The arm carries one pole's moving contact in a 250 A breaker. It turns on a pin in a common crossbar. Closed position; y from the breaker's middle, z from the panel:
- Tip, 6 x 8 x 2 mm, brazed below z 26, y 36 to 44
- Pin, 3 x 16 mm, pressed in at y −15, z 23
- Crossbar: axis y −11, z 30; opens 25.5°, away from the panel; pocket 6.8 mm wide
- Open, the arm turns back 3.3° on its pin and its heel rests on the crossbar at y −11.6, z 34
- Spring, 10 mm across, between z 13 and 33.3 at y −4.2: 104.4 N closed, an estimated 330 N thrown open
- Braid, 14 x 7 mm, welded to both flanks behind y −12.6, at z 30
- Case floor z 3; cover stop meets the arm's front at y 28, z 34
- 300,000 a year

Pin, spring, braid and tip all lie in one plane, so the arm can be a flat blank of 6 mm ETP copper. Only the pin hole is drilled and reamed, to 2.97 mm for the press fit.

The spring needs 20.3 mm of height under the crossbar. The arm therefore dips to z 4.5, passes beneath the spring and climbs to the tip. The spring gives 104.4 x 10.8 / 55 = 20.5 N at the contact.

The limb is 8.5 mm deep: 250 / 51 = 4.9 A/mm². Beside the pin hole it is 6.5 A/mm² for a few millimetres. When the arm is thrown open the spring's lever grows to about 13.5 mm, so bending under it stays below 330 x 13.5 / 72 = 62 MPa, before any impact.

The lower rear corner has a 9 mm radius. A square corner would swing down to z 2.6 as the crossbar opens, and hit the floor at z 3.

The model, in CadQuery:

```python
"""Contact arm."""

import cadquery as cq

TIP_Y, TIP_Z, TIP_L, TIP_T = 40, 24, 8, 2
ARM_T, ARM_PIVOT, ARM_BACK, ARM_HEEL, ARM_NOSE, ARM_PIN = 6, (-15, 23), 13, (-11.6, 34), (28, 34), (3, 16)

under, nose, belly = TIP_Z + TIP_T, TIP_Y + TIP_L / 2 + 0.5, ARM_BACK - 8.5
(heel, z), rear = ARM_HEEL, ARM_PIVOT[0] - 6

# A corner's third number is its own radius.
corners = [(rear, belly, 9), (8, belly, 14), (31.9, under, 5), (nose, under, 0.5), (nose, under + 4, 3),
           (TIP_Y - 1, ARM_NOSE[1], 3), (*ARM_NOSE, 3), (4.7, ARM_BACK, 5), (heel, ARM_BACK, 2),
           (heel, z + 1, 1), (rear, z + 1, 4)]

arm = cq.Workplane("YZ").polyline([c[:2] for c in corners]).close().extrude(ARM_T / 2, both=True)
for y, z, r in corners:
    arm = arm.edges("|X").edges(cq.selectors.NearestToPointSelector((0, y, z))).fillet(r)

pivot_hole = cq.Workplane("YZ").center(*ARM_PIVOT).circle((ARM_PIN[0] - 0.03) / 2).extrude(ARM_T, both=True)
arm = arm.cut(pivot_hole)

result = arm
```
